- Spans the two legs of a cart's push handle above the deck, so that stacked items cannot tip out between them at the back.
- Legs: upright tubes, 31.75 mm across, with axes 284 mm to each side of the middle. The part lies against their rear faces.
- Datum for height: the handle's hinge axis. Each leg offers M5 fixing points at 153 and 261 mm.
- Free height: 30 to 430 mm above the hinge. It may stand up to 40 mm behind the legs, or the folded handle becomes too high.
- Large boxes bear on the legs. Allow 100 N of loose items, spread over the width and pushing rearward.
- Hands and clothing brush past it.
- One off.

The panel spans 568 mm between the legs' axes, and 100 N spread along it gives 100 x 568 / 8 = 7.1 N m. Flat 0.61 mm sheet, 168 mm high, has a section modulus of only 10 mm³ and would see about 680 MPa. So the shape must do the work.

The middle field lies flat on the legs. Above and below it the sheet steps back 5 mm and ends in a lip, 12 mm deep overall. That raises the modulus to about 86 mm³ and brings the stress to 83 MPa.

All the folds run across the width, so a press brake makes them in DC01 without the tool that pressed beads need. The four 5.5 mm holes sit in the flat field, clear of the bends. The panel is 596 mm wide, just inside the legs' outer faces. The lips' corners are rounded to 3 mm, and the part is powder coated. That alone does not make it safe to brush past: the lips turn their bare 0.61 mm edges toward whoever pushes the cart, and powder runs thin over a sharp edge. So all cut edges are deburred and rounded to about 0.2 mm on both sides of the sheet before coating, which leaves no sharp corner to cut a hand or thin the powder. This is a step of the finishing, so the program notes it and doesn't draw it.

The part in build123d (millimetres):

```python
"""Handle panel, drawn lying down: its height runs along y, with y = 0 at 207 mm above the hinge axis; z = 0 lies on the legs' rear faces and z points rearward."""

from build123d import *

SIDES = (-1, 1)
BEND_R = 1.5  # inside radius of all thin sheet
M5_HOLE = 5.5
HANDLE_X = 284
PANEL_W, PANEL_T, PANEL_LIP, PANEL_Z, PANEL_SCREWS_Z = 596, 0.61, 7, (123, 291), (153, 261)
PANEL_BORDER, PANEL_STEP, PANEL_CORNER_R = 22, 5, 3


def folded(plane, middle_line, t, radius, length):
    """Bent sheet of one section, drawn by its middle line and run out to both sides of the plane."""
    with BuildSketch(plane) as section:
        with BuildLine():
            FilletPolyline(*middle_line, radius=radius + t / 2)
        trace(line_width=t)
    extrude(section.sketch, length / 2, both=True)


def panel_holes():
    return [(s * HANDLE_X, z - sum(PANEL_Z) / 2) for s in SIDES for z in PANEL_SCREWS_Z]


def panel_line():
    """Middle line of the panel: its field lies on the legs, and the borders step back and end in lips."""
    edge, field, t = (PANEL_Z[1] - PANEL_Z[0] - PANEL_T) / 2, (PANEL_Z[1] - PANEL_Z[0]) / 2 - PANEL_BORDER, PANEL_T / 2
    half = [(field, t), (field + PANEL_STEP, PANEL_STEP + t), (edge, PANEL_STEP + t), (edge, PANEL_STEP + PANEL_LIP)]
    return [(-y, z) for y, z in half[::-1]] + half


with BuildPart() as panel:
    folded(Plane.YZ, panel_line(), PANEL_T, BEND_R, PANEL_W)
    # Not drawn: all cut edges are deburred and rounded to about 0.2 on both sides before coating
    fillet(panel.edges().filter_by(Axis.Y).group_by(Axis.Z)[-1], PANEL_CORNER_R)
    with Locations(*panel_holes()):
        Hole(M5_HOLE / 2)

result = panel.part
```
